Top plate of a pallet truck's chassis. Datum: the steering axis; x across, y towards the forks.

- Stands on two bulkheads at y 210 to 220, with a 78 mm gap between them at the middle, and on two ribs at x ±90 to 99.5, y 112 to 210.
- Mast: four M10 screws at x ±58, y 129 and 189; leads come up at (0, 165). A 300 N pull gives 362 N m here.
- Steering column's bearing housing: 80 mm spigot, 116 mm flange, four M6 at 45 degrees on a 98 mm circle. It must shift 1.5 mm each way to find the column, on a true face. Side load 700 N.
- Steering stop posts hang below on M8 screws at x ±132 and ±152, y 27; 2.9 kN on either.
- Hood: M6 at x ±150, y -6 on its top face, which lies 10.5 mm above this plate there and falls 3 degrees to the front; the screws stand square to that face. Covers: M6 at x ±205, y 92 and 182.
- Screws below, four on a 146 mm circle and four on 188 mm, all at 45 degrees, must be reached from above with a hex key.
- Room: 250 mm each side, y -90 to 220.
- 200 a year.

Most of what this plate does is hold threads in the right places. I use 12.7 mm S355, laser cut, so that the screws of mast, housing, hood and covers thread straight into the plate. The hood's two holes lean 3 degrees, so they are not laser cut but drilled and tapped at that angle. The mast's M10 screws engage 1.05 diameters. The moment pulls about 362 / 0.06 / 2 = 3 kN on each of two screws.

The plate is 484 mm wide over the bulkheads and narrows to a 350 mm tongue that carries the bearing and the stop posts. An 84 mm opening lets the 80 mm spigot float 2 mm each way. Welding would leave the housing's face out of true, so a 122 mm circle is milled 1 mm deep afterwards, and its M6 holes are tapped then.

For the screws below, four 14 mm holes at the rear pass a hex key. At the front, two slots open to the edge serve the other four. The mast's leads rise through a 64 mm hole.

The part in FreeCAD (millimetres):

```python
"""Roof plate, its underside at z = 0. ROOF_Z and the hood's points are heights above the floor."""

import math
import FreeCAD as App
import Part
from FreeCAD import Vector

SIDES = (-1, 1)  # left, right
T12 = 12.7
CLEAR = {3: 3.4, 4: 4.5, 5: 5.5, 6: 6.6, 8: 9, 10: 11, 12: 13}
HOOD_REAR = 52
HOOD_TOP = ((0, 66, 706), (200, 66, 706), (0, -104, 697))
HOOD_TOP_SCREW_X, HOOD_TOP_SCREW_Y = 150, -6
REAR = 220
ROOF_Z, ROOF_HALF, TONGUE_HALF, TONGUE_Y = 679, 242, 175, -62
SHOULDER_FRONT = HOOD_REAR + 2
SHOULDER_Y = (SHOULDER_FRONT + REAR) / 2
SHOULDER_SCREW_X, SHOULDER_SCREW_DY = 205, 45
MOTOR_PCD = 146
POST_PCD = 188
STEER_LOCK = 92
LUG_R = 140
LUG_W = 24
LOCK_T = 20
LOCK_SCREW = 10
LOCK_X, LOCK_Y = 142, LUG_R * math.sin(math.radians(STEER_LOCK - 90)) + LUG_W / 2 * math.cos(math.radians(STEER_LOCK - 90)) + LOCK_T / 2
STEADY_D = 116
STEADY_SPIGOT = 80
STEADY_PCD = 98
STEADY_FLOAT = 2
STEADY_SINK = 1
DRIVER_HOLE = 14  # width of the holes and slots over the screws below
MAST_Y = 165
MAST_BOLTS = [(s * 58, t * 30 - 6) for s in SIDES for t in SIDES]
Z = Vector(0, 0, 1)


def ring_of(pcd, count, start=0):
    return [(pcd / 2 * math.cos(a), pcd / 2 * math.sin(a)) for a in (math.radians(start + 360 * k / count) for k in range(count))]


def both_sides(half):
    """The outline whose right half is given from bottom to top."""
    return [*half, *((-x, y) for x, y in reversed(half))]


def outline(points):
    corners = [Vector(x, y, 0) for x, y in points]
    return Part.Face(Part.makePolygon(corners + corners[:1]))


def holes(d, *spots):
    return [Part.makeCylinder(d / 2, T12 + 2, Vector(x, y, -1)) for x, y in (spots or [(0, 0)])]


def slot(r, angle):
    """A slot that runs outward from radius r and out through the plate's edge."""
    w = DRIVER_HOLE / 2
    end = Part.Arc(Vector(r, w, -1), Vector(r - w, 0, -1), Vector(r, -w, -1)).toShape()
    sides = Part.makePolygon([Vector(r, -w, -1), Vector(1.5 * r, -w, -1), Vector(1.5 * r, w, -1), Vector(r, w, -1)])
    cutter = Part.Face(Part.Wire([end, *sides.Edges])).extrude(Vector(0, 0, T12 + 2))
    return cutter.rotated(Vector(0, 0, 0), Z, angle)


def hood_screw(x, y):
    """A screw hole square to the hood's top, from where the upright line at x, y meets it."""
    a, b, c = (Vector(*p) for p in HOOD_TOP)
    normal = (c - a).cross(b - a).normalize()
    point = Vector(x, y, 0)
    point = point + Z * ((a - point).dot(normal) / normal.z - ROOF_Z)
    return Part.makeCylinder(6 / 2, 40, point, normal * -1)


LOCK_SCREWS = [(s * LOCK_X + t * LOCK_SCREW, LOCK_Y) for s in SIDES for t in SIDES]
ROOF_PLUGS = ring_of(MOTOR_PCD, 4, 45)[:2] + ring_of(POST_PCD, 4, 45)[:2]

plan = outline(both_sides([(70, TONGUE_Y), (TONGUE_HALF, -25), (TONGUE_HALF, HOOD_REAR - 12), (ROOF_HALF - 12, HOOD_REAR - 12), (ROOF_HALF, SHOULDER_FRONT), (ROOF_HALF, REAR)]))
roof = plan.extrude(Vector(0, 0, T12))
# the tongue's four front corners
roof = roof.makeFillet(20, [e for e in roof.Edges if e.BoundBox.ZLength > T12 / 2 and e.CenterOfMass.y < 0])

cutters = holes(STEADY_SPIGOT + 2 * STEADY_FLOAT)
cutters += holes(DRIVER_HOLE, *ROOF_PLUGS)
cutters += [slot(MOTOR_PCD / 2, angle) for angle in (225, 315)]
cutters += holes(6, *ring_of(STEADY_PCD, 4, 45), *((s * SHOULDER_SCREW_X, SHOULDER_Y + t * SHOULDER_SCREW_DY) for s in SIDES for t in SIDES))
cutters += holes(10, *((x, MAST_Y + y) for x, y in MAST_BOLTS))
cutters += holes(64, (0, MAST_Y))
cutters += holes(CLEAR[8], *LOCK_SCREWS)
cutters += [hood_screw(s * HOOD_TOP_SCREW_X, HOOD_TOP_SCREW_Y) for s in SIDES]
roof = roof.cut(cutters)
roof = roof.cut(Part.makeCylinder((STEADY_D + 3 * STEADY_FLOAT) / 2, STEADY_SINK + 1, Vector(0, 0, T12 - STEADY_SINK)))

result = roof
Part.show(result)
```
